At the end of each drone arm a housing carries the motor above and its speed controller below. Measured from the motor's axis at the height of the arm's axis, the arm is a 35 mm carbon tube ending 50 mm inboard, with a 3.2 mm pin hole in its underside 59 mm inboard; the motor, 88.6 mm across, stands on a 60 mm foot whose face is 8 mm up, with four M4 threads on a 40 mm circle at 45 degrees and four air windows 10.4 mm wide at radius 20.3, on the axes. The motor's 12 mm shaft, with a circlip that sweeps 18.1 mm, reaches 4 mm below the foot's face. The controller is 71 mm across and 16.3 mm tall, needs cooling through its top, where four heat spreaders stand 4.9 mm above its board, all outside radius 25, and has four M3 holes on a 65 mm circle; the motor's leads come down 36 mm outboard and end in a 20.5 x 8 mm plug. A cover closes it below, 14 mm down, with four M3 screws at radius 39.5. Thrust reaches 172 N and torque 6.2 N m, outdoors; 120 a year.

It has to hold a motor square, grip a tube and carry off the controller's heat, so I mill it from 6061-T6. It is as wide as the motor, 88.6 mm, with 2.5 mm walls.

A 3.5 mm deck separates the two neighbours. On top, a recess 1 mm deep centres the motor's foot; below, the controller is screwed flat against the metal, which spreads its heat. Windows in the deck match the motor's, so air passes from one to the other. A 23 x 10 mm slot lets the motor's plug through.

Inboard, a neck takes 42 mm of the tube in a 35.1 mm bore. Thrust bends this joint with 172 x 0.071 = 12 N m about the bore's middle. The inboard part of the neck is cut down to a half shell with four M3 threads for a clamping cap, and an M3 screw from below pins the tube, so the motor can't tilt round it. A 15 mm passage leads the cables in. Four threaded bosses inside the rim hold a cover.

The part in CadQuery (millimetres):

```python
"""Pod housing."""

import math
import cadquery as cq

CLEAR = {2: 2.4, 3: 3.4, 4: 4.5, 5: 5.5}  # clearance holes by screw size
PITCH = {2: 0.4, 3: 0.5, 4: 0.7, 5: 0.8}
TUBE_SEAT = 35.1
POD_D, POD_TOP, POD_BOTTOM, POD_WALL, DECK_Z = 88.6, 9, -14, 2.5, 5.5
NECK_D, NECK_HALF, NECK_FROM, NECK_TO, NECK_BLEND, POD_BLEND = 43, 24.5, -92, -46, 8.2, 25
TUBE_END = -50
CAP_TO = -68
CAP_SPLIT = 0.5
EAR_HALF = 29
CAP_SCREWS = [(x, y) for x in (-86, -76) for y in (-25.5, 25.5)]
CROWN_FLAT_XS, CROWN_FLAT_W, CROWN_FLAT_Z, RIM_CHAMFER, RIM_FROM = (-81, -60), 10, 20, 0.8, -42  # flats on cap and neck; the rim's chamfer stops short of the neck
PASSAGE_D, PASSAGE_Z, DECK_HOLE = 15, -4.5, 21
POD_PIN, POD_PIN_Z, POD_PIN_SPOT = (-59, 0), -21, 7  # a screw from below clocks the pod on the tube
BOSS_R, BOSS_D, BOSS_BLEND, BOSS_THREAD, BOSS_DRILL = 39.5, 7, 5, 9, 11
ESC_SCREW_R = 32.5
LEAD_X = 36
LEAD_SLOT = (23, 10)
BASE_Z = 8
BASE_SCREW_R = 20
PILOT_D = 60
WINDOW_R, WINDOW_W, WINDOW_ARC = 20.3, 10.4, 30


def polar(r, angle):
    return r * math.cos(math.radians(angle)), r * math.sin(math.radians(angle))


def rounded(corners):
    """A polygon of (x, y, radius) corners."""
    sketch = cq.Sketch().polygon([c[:2] for c in corners + corners[:1]])
    for x, y, r in corners:
        if r:
            sketch = sketch.vertices(cq.selectors.NearestToPointSelector((x, y, 0))).fillet(r).reset()
    return sketch


def rod(d, z0, z1, at=((0, 0),), on="XY"):
    """Cylinders from z0 to z1 over the plane."""
    return cq.Workplane(on).workplane(offset=z0).pushPoints(list(at)).circle(d / 2).extrude(z1 - z0)


def block(x0, x1, y0, y1, z0, z1):
    return cq.Workplane("XY", origin=(x0, y0, z0)).box(x1 - x0, y1 - y0, z1 - z0, centered=False)


BASE_SCREWS = [polar(BASE_SCREW_R, 45 + 90 * k) for k in range(4)]
COVER_SCREWS = [polar(BOSS_R, 45 + 90 * k) for k in range(4)]
ESC_SCREWS = [polar(ESC_SCREW_R, 45 + 90 * k) for k in range(4)]


def pod_plan():
    half = [(-20, NECK_HALF, 0), (CAP_TO + 3, NECK_HALF, 7), (CAP_TO - 3, EAR_HALF, 5), (NECK_FROM, EAR_HALF, 3)]
    return (
        rounded(half + [(x, -y, r) for x, y, r in reversed(half)])
        .circle(POD_D / 2)
        .clean()
        .vertices()
        .filter(lambda v: abs(math.hypot(v.X, v.Y) - POD_D / 2) < 0.01 and v.X < 0)
        .fillet(POD_BLEND)
        .reset()
    )


def pod_end_view():
    return (
        cq.Sketch()
        .circle(NECK_D / 2)
        .push([(0, (POD_TOP + POD_BOTTOM) / 2)])
        .rect(POD_D + 2, POD_TOP - POD_BOTTOM)
        .reset()
        .clean()
        .vertices()
        .filter(lambda v: abs(v.X) < NECK_HALF)
        .fillet(NECK_BLEND)
        .reset()
    )


def pod_room():
    return (
        cq.Sketch()
        .circle(POD_D / 2 - POD_WALL)
        .push(COVER_SCREWS)
        .circle(BOSS_D / 2, mode="s")
        .reset()
        .clean()
        .vertices()
        .filter(lambda v: min(abs(v.X), abs(v.Y)) > 10 and math.hypot(v.X, v.Y) > BOSS_R)
        .fillet(BOSS_BLEND)
        .reset()
    )


def crown_flat(x):
    return block(x - CROWN_FLAT_W / 2, x + CROWN_FLAT_W / 2, -NECK_D, NECK_D, CROWN_FLAT_Z, NECK_D)


def base_windows():
    inner, outer = WINDOW_R - WINDOW_W / 2, WINDOW_R + WINDOW_W / 2
    windows = cq.Workplane("XY")
    for k in range(4):
        middle = 90 * k
        start, end = middle - WINDOW_ARC / 2, middle + WINDOW_ARC / 2
        (x0, y0), (dx0, dy0) = polar(WINDOW_R, start), polar(WINDOW_W / 2, start - 90)
        (x1, y1), (dx1, dy1) = polar(WINDOW_R, end), polar(WINDOW_W / 2, end + 90)
        windows = (
            windows.moveTo(*polar(inner, start))
            .threePointArc(polar(inner, middle), polar(inner, end))
            .threePointArc((x1 + dx1, y1 + dy1), polar(outer, end))
            .threePointArc(polar(outer, middle), polar(outer, start))
            .threePointArc((x0 + dx0, y0 + dy0), polar(inner, start))
            .close()
        )
    return windows


r = NECK_D / 2
rim = block(RIM_FROM, POD_D, -POD_D, POD_D, POD_TOP - RIM_CHAMFER, POD_TOP).cut(
    cq.Workplane("XY", origin=(0, 0, POD_TOP - RIM_CHAMFER)).placeSketch(pod_plan()).extrude(RIM_CHAMFER, taper=45)
)
pod = (
    cq.Workplane("XY")
    .placeSketch(pod_plan())
    .extrude(r + 1, both=True)
    .intersect(cq.Workplane("YZ", origin=(NECK_FROM, 0, 0)).placeSketch(pod_end_view()).extrude(POD_D - NECK_FROM))
    .cut(block(NECK_TO, POD_D, -POD_D, POD_D, POD_TOP, r + 1))
    .cut(block(NECK_TO, POD_D, -POD_D, POD_D, -r - 1, POD_BOTTOM))
    .cut(block(NECK_FROM, CAP_TO, -POD_D, POD_D, -CAP_SPLIT, r + 1))
    .cut(rim)
    .cut(crown_flat(CROWN_FLAT_XS[1]))
    .cut(cq.Workplane("XY", origin=(0, 0, POD_BOTTOM)).placeSketch(pod_room()).extrude(DECK_Z - POD_BOTTOM))
    .cut(rod(TUBE_SEAT, NECK_FROM, TUBE_END, on="YZ"))
    .cut(rod(POD_PIN_SPOT, -r, POD_PIN_Z, [POD_PIN]))
    .cut(rod(PASSAGE_D, TUBE_END, -30, [(0, PASSAGE_Z)], "YZ"))
    .cut(rod(PILOT_D, BASE_Z, POD_TOP))  # pilot for the motor base
    .cut(rod(DECK_HOLE, DECK_Z, POD_TOP))
    .cut(rod(CLEAR[4], DECK_Z, POD_TOP, BASE_SCREWS))
    .cut(base_windows().extrude(POD_TOP))  # cooling air, on into the motor base
    .cut(cq.Workplane("XY").center(LEAD_X, 0).slot2D(*LEAD_SLOT, angle=90).extrude(POD_TOP))
    .cut(rod(3, DECK_Z, POD_TOP, ESC_SCREWS))
    .cut(rod(3, -r, 0, [*CAP_SCREWS, POD_PIN]))
    .cut(rod(3, POD_BOTTOM, POD_BOTTOM + BOSS_THREAD, COVER_SCREWS))
    .cut(rod(3 - PITCH[3], POD_BOTTOM, POD_BOTTOM + BOSS_DRILL, COVER_SCREWS))
)

result = pod
```
